We need a bracket to suspend the load end of a busway plug-in box. Its neighbours, measured from the centreline, the end wall's outer face and the box top:

- End wall: flat, reaching to 1 mm below the box top, with M6 screws at ±35 mm, 25 mm below the top.
- Busway rails: they rest on this bracket 50 mm above the box top, outer edges at ±55.5 mm.
- Two clamp hooks, 12 mm wide, at ±73 mm and 13 mm out from the wall. Each stands on the bracket, its heel 12.5 mm outboard of an M6 bolt from below and its tip on the rail 19 mm inboard of that bolt. Loosened, it slides 4.5 mm each way sideways.

The hooks lift with 200 N in all: half of the 235 N weight, plus 440 x 87 / 459 = 83 N while the contacts are pushed home. Tightening adds up to 1,250 N in each bolt. Indoors, dry. Plan for 1,500 a year.

The load comes down outside the box and has to enter a flat wall, so the bracket steps outward: a leaf on the wall, a shelf for the hooks and an upright for the rails. It is 3 mm S355, laser-cut, folded and zinc plated.

The leaf is 110 mm wide and hangs down over the screws. The hooks lift 13 mm out from the wall, which presses the leaf's upper end against it. The flat there ends 22 mm above the screws, so from the lift alone they see 200 x 13 / 22 = 118 N of pull between them.

Tightening turns the leaf the other way, and harder. Each hook's tip clamps the rail with 1,250 x 12.5 / (12.5 + 19) = 496 N, and the rail passes that down to its seat, 24.5 mm out from the wall and so 11.5 mm beyond the hook. The leaf's lower edge, 10 mm below the screws, then bears on the wall, and the screws see up to 2 x 496 x 11.5 / 10 = 1,141 N between them. The lift only eases this. Even in class 4.8 an M6 screw takes over 6,000 N, so two are enough.

The shelf is 180 mm long, because a hook's heel can reach 73 + 12.5 + 4.5 = 90 mm from centre. Slots of 15.2 x 6.6 mm give the bolts their sideways travel.

The upright's rail seats, 50 mm up, run from 46 to 66 mm each side of centre. Outboard of them it rises to 57 mm; between them it is cut down to 19 mm.

CAD program (OpenSCAD, mm):

```openscad
// Rear hanger. x = 0 is the centreline, y = 430 the end wall's outer face and z = 205 the box top; y runs outward, z up.

$fn = 96;

BRACKET = 2.5;
LEVER = 3;
CLEAR6 = 6.6;
LENGTH = 430;
TOP = 205;
DECK_TOP = TOP + BRACKET;
HANGER_HALF = 90;
HANGER_TOP = 262;
RAIL_SEAT = 255;
HANGER_XS = [-35, 35];
REAR_HANGER_Z = 180;
HOOK_X = 73;
HOOK_YS = [-16, 443];
HOOK_ZS = [DECK_TOP, TOP + LEVER];
HOOK_ASIDE = 4.5;

y = LENGTH + 26;

function xy(p) = [p[0], p[1]];
function unit(v) = v / norm(v);

// The arc that rounds the square corner p between its neighbours a and b.
function rounded(a, p, b) =
    let (u = unit(xy(a) - xy(p)), v = unit(xy(b) - xy(p)), r = p[2], n = $fn / 4)
    [for (i = [0 : n]) xy(p) + r * (u * (1 - sin(90 * i / n)) + v * (1 - cos(90 * i / n)))];

// A polygon with square corners; a corner is [u, v] or [u, v, radius].
module outline(corners) {
    n = len(corners);
    polygon([
        for (i = [0 : n - 1])
            each len(corners[i]) == 3
                ? rounded(corners[(i + n - 1) % n], corners[i], corners[(i + 1) % n])
                : [corners[i]]
    ]);
}

// Extrudes a section with a square bend to the left at b, half_wide to each side of x = 0.
// The metal lies left of the [y, z] points; the bend has an inner radius of one thickness.
module fold(half_wide, thick, a, b, c) {
    d = unit(b - a);
    e = unit(c - b);
    inner = b + (e - d) * thick;
    rotate([90, 0, 90])
        linear_extrude(2 * half_wide, center = true)
            outline([
                a, [b[0], b[1], 2 * thick], c,
                c - d * thick, [inner[0], inner[1], thick], a + e * thick
            ]);
}

module hook_slots(y, reach = 6) {  // a loosened hook slides outward to pass the rail, and inward over it
    r = 2;
    for (x = [-HOOK_X, HOOK_X])
        translate([x, y, TOP - reach])
            linear_extrude(2 * reach)
                offset(r)
                    square([2 * HOOK_ASIDE + 6.2 - 2 * r, CLEAR6 - 2 * r], center = true);
}

module hanger_holes(reach = 6) {
    for (x = HANGER_XS)
        translate([x, LENGTH, REAR_HANGER_Z])
            rotate([90, 0, 0])
                cylinder(h = 2 * reach, d = CLEAR6, center = true);
}

module upright() {
    translate([0, y, 0])
        rotate([90, 0, 0])
            linear_extrude(LEVER)
                for (m = [0, 1])
                    mirror([m, 0])
                        outline([
                            [0, 215], [HANGER_HALF, 215], [HANGER_HALF, HANGER_TOP, 3],
                            [66, HANGER_TOP, 1], [66, RAIL_SEAT, 1],
                            [46, RAIL_SEAT, 1], [46, 224, 2], [0, 224]
                        ]);
}

difference() {
    union() {
        fold(HANGER_HALF, LEVER, [LENGTH + 2 * LEVER, TOP], [y, TOP], [y, 220]);
        fold(55, LEVER, [y - 10, HOOK_ZS[1]], [LENGTH, HOOK_ZS[1]], [LENGTH, REAR_HANGER_Z - 10]);
        upright();
    }
    hanger_holes();
    hook_slots(HOOK_YS[1]);
}
```
